Shoulder and elbow of a robot arm each turn between two cheeks, and on the harness side a hollow pivot fixed in the cheek must carry the moving link's bearing while a cable drum, 42.5 mm across, turns inside it. Taking the cheek's outer seat as datum, the cheek is 10 mm thick with a 68 mm H7 bore and six M5 threads, cut right through, on a 78 mm circle; inward lie a 55 mm shaft seal at 12 to 16 mm and a 50 × 65 × 7 mm bearing at 17 to 24 mm, whose outer ring is bonded in the link. Outward, a plastic guard rests on screw heads 9 mm up, and its hooks, reaching in to radius 44.1 mm at 2.7 mm up, must snap under an edge inside its 89.3 mm skirt; the bearing load peaks at about 1.8 kN, rinse water must stay out, and 6,000 are made a year.

Everything here is round, so I turn it from 90 mm bar and drill six holes. The drum sets the bore: 44 mm leaves 0.75 mm all round. The journal is 49.98 mm, so the bearing's inner ring can float along it, and 3 mm of wall remains. At 1.8 kN the tube sees only a few MPa in bending, so room rather than strength decides the section.

Behind the journal a 55 mm step carries the seal lip. The step stays bare, so its wear under the lip is to be tested. 7075-T6 keeps the thin wall strong and light. The 67.96 mm pilot has a groove for a 1.5 mm O-ring, squeezed about 15%, which shuts the path round the pilot. The six threads run through the cheek outside that ring, so their screws need a nylon patch all round the thread to keep rinse water out.

The flange is 4 mm thick, so M5 heads end at the guard's 9 mm. Its outer edge carries a lip 89 mm across and 1.2 mm wide for the hooks. The bore opens outward in a 45° cone to 62 mm.

The part in build123d (millimetres):

```python
"""Main stub."""

import math
from collections import namedtuple
from build123d import *

FOREARM = 420
STOCK = 2
GAP = 1.5  # between two links
LEAD, BREAK = 0.5, 0.4  # lead-in chamfer, and the chamfer of a cut edge that a hand meets
SLIP = 0.04
BOND = 0.02
PITCH = {3: 0.5, 4: 0.7, 5: 0.8, 6: 1, 8: 1.25, 10: 1.5, 12: 1.75}
CLEAR = {3: 3.4, 4: 4.5, 5: 5.5, 6: 6.6, 8: 9, 10: 11, 12: 13.5}
BEARINGS = {"684": (4, 9, 4), "688": (8, 16, 5), "6800": (10, 19, 5), "6803": (17, 26, 5), "6806": (30, 42, 7), "6810": (50, 65, 7)}
THIN_SEAL_W = 4  # the seal in front of a stub's bearing
MARK_W = 2.5  # a zero mark on each side of every joint; a key of this width enters both at zero


def polar(r, degrees, about=(0, 0)):
    return about[0] + r * math.cos(math.radians(degrees)), about[1] + r * math.sin(math.radians(degrees))


def ring(circle, count, start=0):
    return tuple(polar(circle / 2, start + 360 * k / count) for k in range(count))


def lift(z):
    return Pos(0, 0, z)


Bolts = namedtuple("Bolts", "m points")
Stub = namedtuple("Stub", "bearing seal flange_d flange_t pilot wall bolts")
MAIN_STUB, WRIST_STUB = Stub("6810", 55, 88, 4, 68, 10, Bolts(5, ring(78, 6, 30))), Stub("6806", 35, 60, 3.5, 44, 6, Bolts(3, ring(52, 6)))
STUB_BORE, CROSS_BEARINGS = 44, (19, 36)  # the cross shaft's bearings begin so far from the wrist centre
STUB_LIP = (0.5, 1.2)
Fork = namedtuple("Fork", "axis at toward half rim stub")
KNUCKLE = Fork("J5", (FOREARM, 0), (-1, 0, 0), 29, 42, WRIST_STUB)


def seat_y(fork):
    """The floor of a cheek, on which gear or stub sits."""
    return fork.half + GAP + fork.stub.wall


def straights(outline, grow=0):
    """The straights of a band laid anticlockwise round circles; one of negative radius presses in from outside."""
    found = []
    for a, b in zip(outline, outline[1:] + outline[:1]):
        normal = math.degrees(math.atan2(b[1] - a[1], b[0] - a[0]) - math.acos((a[2] - b[2]) / math.dist(a[:2], b[:2])))
        found.append((polar(a[2] + grow, normal, a), polar(b[2] + grow, normal, b)))
    return found


def band(outline, grow=0):
    """The face inside an outline."""
    lines = straights(outline, grow)
    with BuildSketch() as face:
        with BuildLine():
            for (start, end), (following, _) in zip(lines, lines[1:] + lines[:1]):
                TangentArc(end, following, tangent=Line(start, end) % 1)
        make_face()
    return face.sketch


def chamfered(profile):
    """The corners (r, z) of a turned profile; a third number chamfers that corner."""
    points = []
    for before, corner, after in zip(profile[-1:] + profile[:-1], profile, profile[1:] + profile[:1]):
        shares = [(other, corner[2] / math.dist(corner[:2], other[:2])) for other in (before, after)] if corner[2:] else [(corner, 0)]
        points += [tuple(corner[k] + (other[k] - corner[k]) * share for k in (0, 1)) for other, share in shares]
    return points


def revolved(profile):
    """A body of revolution about z."""
    with BuildPart() as piece:
        with BuildSketch(Plane.XZ):
            with BuildLine():
                Polyline(*chamfered(profile), close=True)
            make_face()
        revolve(axis=Axis.Z)
    return piece.part


Facing = namedtuple("Facing", "at outline wide island broken", defaults=(12, False, True))
Pad = namedtuple("Pad", "at points length width")  # spot faces, drawn out along x
Seat = namedtuple("Seat", "at d depth raw fit in_line lead", defaults=(False, False, True))
BackFace = namedtuple("BackFace", "at d depth bore")  # a seat for screw heads on the far side of a wall
Holes = namedtuple("Holes", "at points d depth")
Reamed = namedtuple("Reamed", "at points d depth")  # H7, for dowels
Mouths = namedtuple("Mouths", "at points d")  # the broken edges of holes that lie open
Groove = namedtuple("Groove", "at d width depth")  # a ring groove outside that diameter
Mark = namedtuple("Mark", "at length depth")  # a zero mark, along x


def pitch_of(taps):
    return taps.fine or PITCH[taps.m]


def pilot_depth(taps):
    return taps.depth + 2 * pitch_of(taps)


def cutters(f):
    """What a feature takes away."""
    if isinstance(f, Facing):
        face = band(f.outline, 7) - band(f.outline, -f.wide - 1) if f.island else band(f.outline, 7)
        return [f.at * Solid.extrude(face.face(), (0, 0, 4 * STOCK))]
    if isinstance(f, Seat):
        r = f.d / 2
        mouth = [(r, -LEAD), (r + LEAD, 0), (r, 0)] if f.fit and f.lead else []
        return [f.at * revolved([(0, -f.depth), (r, -f.depth), *mouth, (r, STOCK + 1), (0, STOCK + 1)])]
    if isinstance(f, BackFace):
        return [f.at * lift(-f.depth - 2 * STOCK) * Solid.make_cylinder(f.d / 2, 2 * STOCK)]
    if isinstance(f, Groove):
        return [f.at * revolved([(f.d / 2, -f.depth), (f.d / 2 + f.width, -f.depth), (f.d / 2 + f.width, 1), (f.d / 2, 1)])]
    if isinstance(f, Mark):
        return [f.at * lift(-f.depth) * Solid.extrude(band(((0, 0, MARK_W / 2), (f.length, 0, MARK_W / 2))).face(), (0, 0, f.depth + STOCK))]
    if isinstance(f, Pad) and f.length:
        tool = Solid.extrude(band(((-f.length / 2, 0, f.width / 2), (f.length / 2, 0, f.width / 2))).face(), (0, 0, 3 * STOCK))
    elif isinstance(f, Pad):
        tool = Solid.make_cylinder(f.width / 2, 6 * STOCK)
    elif isinstance(f, Holes):
        tool = lift(-f.depth) * Solid.make_cylinder(f.d / 2, f.depth + 1)
    elif isinstance(f, Mouths):
        tool = revolved([(0, -f.d / 2 - BREAK), (f.d / 2 + 2 * BREAK, BREAK), (0, BREAK)])
    elif isinstance(f, Reamed):
        r = f.d / 2
        tool = revolved([(0, -f.depth - 0.6), (r - 0.1, -f.depth - 0.6), (r - 0.1, -f.depth), (r, -f.depth), (r, 1), (0, 1)])
    else:
        r, core = f.m / 2, (f.m - pitch_of(f)) / 2
        tool = revolved([(0, -pilot_depth(f)), (core, -pilot_depth(f)), (core, -f.depth), (r, -f.depth), (r, 1), (0, 1)])
    return [f.at * Pos(x, y) * tool for x, y in f.points]


def machine(features):
    """Cuts the features from the piece that is being built."""
    add([tool for f in features for tool in cutters(f)], mode=Mode.SUBTRACT)


def bearing_depth(stub):
    """The seat of a stub's bearing and seal in the link."""
    return THIN_SEAL_W + 1.5 + BEARINGS[stub.bearing][2]


Gland = namedtuple("Gland", "cord z0 z1 deep")  # for an O-ring: its cord; the groove from, to and deep
O_GROOVE = Gland(1.5, -2.6, -0.6, 1.25)


def pilot_groove(d, at=Pos(), groove=O_GROOVE):
    """For the O-ring of a pilot, under the flange at that frame."""
    (_, z0, z1, deep), r = groove, d / 2
    add(at * revolved([(r - deep, z0), (r, z0), (r, z1), (r - deep, z1)]), mode=Mode.SUBTRACT)


CROSS_BEARING = "6800"


def journal_z(stub):
    """Where a stub's bearing begins."""
    return -stub.wall - GAP - bearing_depth(stub)


def stub_profile(stub):
    """The bearing floats on the journal, and the seal runs on the step behind it."""
    (bore, _, wide), z, pilot = BEARINGS[stub.bearing], journal_z(stub), (stub.pilot - SLIP) / 2
    outside = [((bore - BOND) / 2, z, LEAD), ((bore - BOND) / 2, z + wide + 0.8), (stub.seal / 2, z + wide + 0.8, 1), (stub.seal / 2, 0.5 - stub.wall), (pilot, 0.5 - stub.wall, LEAD),
               (pilot, 0), (stub.flange_d / 2, 0), (stub.flange_d / 2, stub.flange_t, LEAD)]
    if stub is MAIN_STUB:  # hollow for the cable drum, with a lip for the coil guard
        r, under = stub.flange_d / 2, stub.flange_t - STUB_LIP[1]
        lip = [(r, under), (r + STUB_LIP[0], under), (r + STUB_LIP[0], stub.flange_t, LEAD)]
        return [(STUB_BORE / 2, z, 1), *outside[:-1], *lip, (STUB_BORE / 2 + 9, stub.flange_t), (STUB_BORE / 2, stub.flange_t - 9)]
    (inner, outer), seat = (y - seat_y(KNUCKLE) for y in CROSS_BEARINGS), (BEARINGS[CROSS_BEARING][1] + BOND) / 2
    return [(seat, z, LEAD), *outside, (13, stub.flange_t), (13, outer + 5, LEAD), (seat, outer + 5, LEAD), (seat, outer), (seat - 1, outer), (seat - 1, inner + 5), (seat, inner + 5)]


def stub_features(stub):
    return [Holes(lift(stub.flange_t), stub.bolts.points, CLEAR[stub.bolts.m], stub.flange_t + 0.5)]


stub = MAIN_STUB

with BuildPart() as piece:
    add(revolved(stub_profile(stub)))
    pilot_groove(stub.pilot)
    machine(stub_features(stub))

result = piece.part
```
